In a machine tool's bed, this part seats two parallel profile rails, 1,840 mm long and 20 mm wide, with their centres 25 mm either side of its own centre line. Each rail has 31 M5 screws at 60 mm pitch that reach 7 mm below its foot, and its carriages, 44 mm wide, run 4.6 mm above that foot and press or pull with up to about 3.6 kN each. The part sits on a steel bed plate that is flat only within 1 mm, must hold both rails straight and parallel, and is needed six times a year.

The plate below is too uneven for rails, so the bar is welded on and machined afterwards. S235 suits that. It is sawn from flat stock, 80 mm wide and as long as the rails, then milled and ground to 12 mm at the rail seats.

A rib 30 mm wide stands between the rails. Its flanks lie at ±15 mm, exactly where the rails' inner sides belong, so each rail is clamped against a ground edge instead of being set by gauge. The rib is 3 mm high and passes 1.6 mm under the carriages. A groove 3 mm wide and 0.5 mm deep at each foot of the rib gives the grinding wheel a run-out and keeps the rail's corner free.

The M5 threads are 8.5 mm deep. Their drill points end about 10.9 mm down, still inside the 12 mm bar.

The model, in CadQuery:

```python
"""Rail bar."""

import math
import cadquery as cq

PITCH = {4: 0.7, 5: 0.8, 6: 1, 8: 1.25, 10: 1.5, 12: 1.75, 16: 2}  # metric coarse
RAIL_Y = 25
RAIL_L = 1840
RAIL_W = 20
RAIL_PITCH = 60
RAIL_HOLES = 31
BAR_W, BAR_T, BAR_RIB, BAR_RELIEF = 80, 12, 3, (3, 0.5)  # each lane's rails lie on a welded and ground bar, against the flanks of its rib
BAR_TAP = 8.5


def tapped(d, depth):
    """A blind tapped hole along -z, drilled two pitches deeper."""
    r = (d - PITCH[d]) / 2
    drilled = depth + 2 * PITCH[d]
    return (
        cq.Workplane("XZ")
        .polyline([
            (0, 0),
            (d / 2, 0),
            (d / 2, -depth),
            (r, -depth),
            (r, -drilled),
            (0, -drilled - r * math.tan(math.radians(20))),
        ])
        .close()
        .revolve(360, (0, 0), (0, 1))
    )


RAIL_XS = [(k - (RAIL_HOLES - 1) / 2) * RAIL_PITCH for k in range(RAIL_HOLES)]
BAR_TAPS = [(x, side * RAIL_Y) for side in (-1, 1) for x in RAIL_XS]
RIB_W = 2 * RAIL_Y - RAIL_W

top = cq.Workplane("XY", origin=(0, 0, BAR_T))
reliefs = (
    top.pushPoints([(0, side * (RIB_W + BAR_RELIEF[0]) / 2) for side in (-1, 1)])
    .rect(RAIL_L, BAR_RELIEF[0])
    .extrude(-BAR_RELIEF[1])
)
hole = tapped(5, BAR_TAP).val()
holes = top.pushPoints(BAR_TAPS).eachpoint(lambda loc: hole.moved(loc), True)

result = (
    cq.Workplane("XY")
    .box(RAIL_L, BAR_W, BAR_T, centered=(True, True, False))
    .union(cq.Workplane("XY").box(RAIL_L, RIB_W, BAR_T + BAR_RIB, centered=(True, True, False)))
    .cut(reliefs)
    .cut(holes)
)
```
